We need the visible skin of a filing drawer's front. It covers a structural inner panel 404.8 mm wide. With heights from the front's lower edge and depths from its face, that panel's wall stands 20.2 mm back and runs from 0.6 to 298 mm. At its top a grip lip 3.2 mm thick hangs down flush with the face, from 298 to 285 mm. Fingers must get in under the lip and find 15 mm of depth behind it, with no sharp edge. The cabinet's posts are 410 mm apart. A label frame snaps on with two hooks, each 8 mm wide and 1 mm thick, their inner faces 32 mm apart one above the other; its centre is 116.5 mm left of the middle and 223 mm up. The inner panel takes the pull. 40,000 a year.

The skin carries no pull, so 0.6 mm DC01 is enough, blanked, folded and powder coated after welding. It is 406 mm wide: the inner panel fits between its side returns, and 2 mm is left to each post.

The flat face ends at 255 mm, 30 mm below the lip. From there the sheet slopes back at 35° to the face, guides the fingers upward and meets the inner panel at 283 mm. A flange runs on up to 295 mm for the weld. Behind the lip this leaves 19.6 − 3.2 = 16.4 mm.

The side returns are 21 mm deep, and their upper tips follow the slope and close its ends. The bottom edge also folds back 21 mm under the inner panel. Two slots, 8.6 × 2 mm, take the label's hooks; their inner edges are 31.8 mm apart, so inward barbs can catch.

CAD program (CadQuery, mm):

```python
"""Outer front."""

from itertools import pairwise
from math import radians, tan
import cadquery as cq

T, FRAME_T = 0.6, 0.8  # thickness of this skin; of the inner panel
BEND = 2 * T  # outside radius of a panel's folds
FRONT_W = 406
FRONT_H = 298
FRONT_D = 21
SLOPE_Z = 255
SLOPE = 35
LABEL_H = 46
LABEL_BORDER = 7
LABEL_X, LABEL_Z = -116.5, 223
HOOK_W = 8
HOOK_T = 1
WINDOW_H = LABEL_H - 2 * LABEL_BORDER


def folded(plane, *corners, t=T):
    """Section of a folded sheet: the corners of one face, with the metal to their left; the inside radius is t."""
    points = [cq.Vector(*p) for p in corners]
    ways = [(b - a).normalized() for a, b in pairwise(points)]
    across = [cq.Vector(-way.y, way.x) * t for way in ways]
    near, far = [], []  # start and end of each bend, on the two faces
    for i, corner in enumerate(points[1:-1]):
        way, onward = ways[i], ways[i + 1]
        radius = 2 * t if way.cross(onward).z > 0 else t
        setback = radius * tan(way.getAngle(onward) / 2)
        start, end = corner - way * setback, corner + onward * setback
        near.append((start, end))
        far.insert(0, (end + across[i + 1], start + across[i]))

    first, last = points[0], points[-1]
    tip, back = last + across[-1], first + across[0]
    section = plane.moveTo(first.x, first.y)
    for start, end in near:
        section = section.lineTo(start.x, start.y).tangentArcPoint(end, relative=False)
    section = section.lineTo(last.x, last.y).lineTo(tip.x, tip.y)
    for start, end in far:
        section = section.lineTo(start.x, start.y).tangentArcPoint(end, relative=False)
    return section.lineTo(back.x, back.y).close()


w, rear = FRONT_W / 2, FRONT_D - FRAME_T - T
rise = 1 / tan(radians(SLOPE))
crest = SLOPE_Z + rear * rise

# weld flange, slope, face and bottom flange
front = folded(
    cq.Workplane("YZ"),
    (rear, FRONT_H - 3), (rear, crest), (0, SLOPE_Z), (0, 0), (FRONT_D, 0),
).extrude(w - BEND, both=True)

# side returns
returns = folded(
    cq.Workplane("XY", origin=(0, 0, BEND)),
    (-w, FRONT_D), (-w, 0), (w, 0), (w, FRONT_D),
).extrude(SLOPE_Z - 2 * BEND)
front = front.union(returns)

# their tips close the ends of the slope
for x in (-w, w - T):
    tip = (
        cq.Workplane("YZ", origin=(x, 0, 0))
        .polyline([
            (2 * BEND, SLOPE_Z - BEND),
            (FRONT_D, SLOPE_Z - BEND),
            (FRONT_D, crest),
            (rear, crest),
            (2 * BEND, SLOPE_Z + 2 * BEND * rise),
        ])
        .close()
        .extrude(T)
    )
    front = front.union(tip)

# slots for the label frame's hooks
slots = (
    cq.Workplane("XZ")
    .center(LABEL_X, LABEL_Z)
    .rarray(1, WINDOW_H + 2 * HOOK_T - 0.2, 1, 2)
    .rect(HOOK_W + 0.6, 2 * HOOK_T)
    .extrude(-T)
)
front = front.cut(slots)

result = front
```
